Most of the electrics of a bench machine, about 1.5 kg, mount on this part in a column between two side frames 336 mm apart. Heights are above the bench, and 60 to 450 mm is free. The frames have M4 clearance holes at 100, 255 and 410 mm, 17 mm in front of the mounting face. That face carries a 159 × 97 mm supply (M3 on 117 × 77 mm, screws entering 2 mm at most), two 118 × 76 mm motor drivers (M4, 112 mm apart), two heater relays (M4, 47.6 mm), a contactor (M4, 60 mm), a stop relay (M3, 50 mm), a terminal strip (M2.5, 16 mm) and a 150 × 90 mm board on six M3 standoffs. Cables pass through to the front, mains apart from signals. It must be a sound earth and survive rough transport. 200 a year.

One sheet with two bends does the whole job: a flat web for the units and a 26 mm flange at each side for the frames. I cut it by laser from 5052, which folds without cracking, and leave it bare so that the metal cases find earth.

The 3.04 mm thickness suits the screws. An M3 × 5 through it enters the supply by 1.96 mm, but such a screw may be 0.24 mm too long, and would then reach 2.2 mm, past the limit. Each supply screw therefore needs a 0.5 mm washer under its head, which keeps even the longest to about 1.7 mm. M3 threads tapped straight into the sheet get six turns. The M4 units and the flanges have clinch nuts, as nobody can hold a loose nut behind them.

It is 335 mm wide, so it slides between the frames, and its flanges spring out as their screws are tightened. The supply sits low, the board in the middle and the drivers on top. A 216 × 26 mm slot between board and drivers passes the signal and motor cables, and two 20 mm holes at the side take the heater leads.

CAD program (OpenSCAD, mm):

```openscad
// Chassis.

$fn = 96;
eps = 0.01;

SIDES = [-1, 1];
CLEARANCE_3 = 3.4;
CLEARANCE_4 = 4.5;

HEAVY_SHEET = 3.04;
SLIDE_IN = 0.5;  // room on each side of a bent, welded or laser-cut piece that goes between rigid ones
CLINCH_4 = 5.4;  // hole of a clinch nut
WAY_D = 20;  // hole for a grommet
INNER = 168;  // from the middle to the inside of a side frame
CHASSIS_SCREW_X = 23;
CHASSIS_SCREW_Z = [100, 255, 410];
TANK_SOCKET_AT = [130, 345];
CHASSIS_X = 40;
CHASSIS_LOW = 60;
CHASSIS_HIGH = 450;
CHASSIS_FLANGE = 26;
CHASSIS_HALF = INNER - SLIDE_IN;  // its flanges spring out to the frames as their screws are tightened
BEND = 4;  // inside radius
SUPPLY_AT = [-65, 125];
SUPPLY_SCREWS = [for (a = SIDES, b = SIDES) [a * 58.5, b * 38.5]];
STRIP_AT = [72, 100];
STRIP_SCREW = 8;
EARTH_AT = [100, 152];
RELAY_AT = [38, 252];
RELAY_SCREW = 25;
CONTACTOR_AT = [62, 190];
CONTACTOR_SCREW = 30;
SSR_AT = [[86, 250], [134, 250]];
SSR_SCREW = 23.8;
DRIVER_AT = [[-90, 403], [40, 403]];
DRIVER_SCREW = 56;
BOARD_AT = [-75, 255];
BOARD_SCREWS = [for (x = [-70, 70], y = [-40, 40]) [x, y], [0, -25], [0, 25]];
SLOT = [-146, 70, 310, 336];
SLOT_ROUND = 8;
GROMMETS = [TANK_SOCKET_AT, [135, 188]];

function chassis_spots(centres, offsets) = [for (c = centres, o = offsets) c + o];
function across(d) = [for (s = SIDES) [s * d, 0]];
function upright(d) = [for (s = SIDES) [0, s * d]];

module rect(u0, u1, v0, v1, radius) {
    offset(r = radius) offset(delta = -radius)
        translate([u0, v0]) square([u1 - u0, v1 - v0]);
}

// The section of the bent sheet.
module strip() {
    difference() {
        rect(-2 * CHASSIS_FLANGE, 0, -CHASSIS_HALF, CHASSIS_HALF, BEND + HEAVY_SHEET);
        rect(-3 * CHASSIS_FLANGE, -HEAVY_SHEET,
             HEAVY_SHEET - CHASSIS_HALF, CHASSIS_HALF - HEAVY_SHEET, BEND);
        translate([-4 * CHASSIS_FLANGE, -CHASSIS_HALF - 1])
            square([3 * CHASSIS_FLANGE, 2 * CHASSIS_HALF + 2]);
    }
}

module holes(spots, d) {
    for (spot = spots) translate(spot) circle(d = d);
}

// Everything that is cut through the back, drawn in y and z.
module back_cuts() {
    rect(SLOT[0], SLOT[1], SLOT[2], SLOT[3], SLOT_ROUND);

    // supply screws
    holes(chassis_spots([SUPPLY_AT], SUPPLY_SCREWS), CLEARANCE_3);
    // grommets
    holes(GROMMETS, WAY_D);
    // earth stud
    holes([EARTH_AT], CLEARANCE_4);
    // board standoffs, M3
    holes(chassis_spots([BOARD_AT], BOARD_SCREWS), 3);
    // relay screws, M3
    holes(chassis_spots([RELAY_AT], upright(RELAY_SCREW)), 3);
    // terminal strip screws, M2.5
    holes(chassis_spots([STRIP_AT], upright(STRIP_SCREW)), 2.5);
    // clinch nuts for drivers, heater relays and contactor
    holes(chassis_spots(DRIVER_AT, across(DRIVER_SCREW)), CLINCH_4);
    holes(chassis_spots(SSR_AT, upright(SSR_SCREW)), CLINCH_4);
    holes(chassis_spots([CONTACTOR_AT], across(CONTACTOR_SCREW)), CLINCH_4);
}

difference() {
    translate([0, 0, CHASSIS_LOW])
        linear_extrude(CHASSIS_HIGH - CHASSIS_LOW) strip();

    translate([-HEAVY_SHEET - eps, 0, 0]) rotate([90, 0, 90])
        linear_extrude(HEAVY_SHEET + 2 * eps) back_cuts();

    // clinch nuts in the flange
    for (s = SIDES, z = CHASSIS_SCREW_Z)
        translate([CHASSIS_SCREW_X - CHASSIS_X, s * (CHASSIS_HALF - HEAVY_SHEET - eps), z])
            rotate([-s * 90, 0, 0])
                cylinder(d = CLINCH_4, h = HEAVY_SHEET + 2 * eps);
}
```
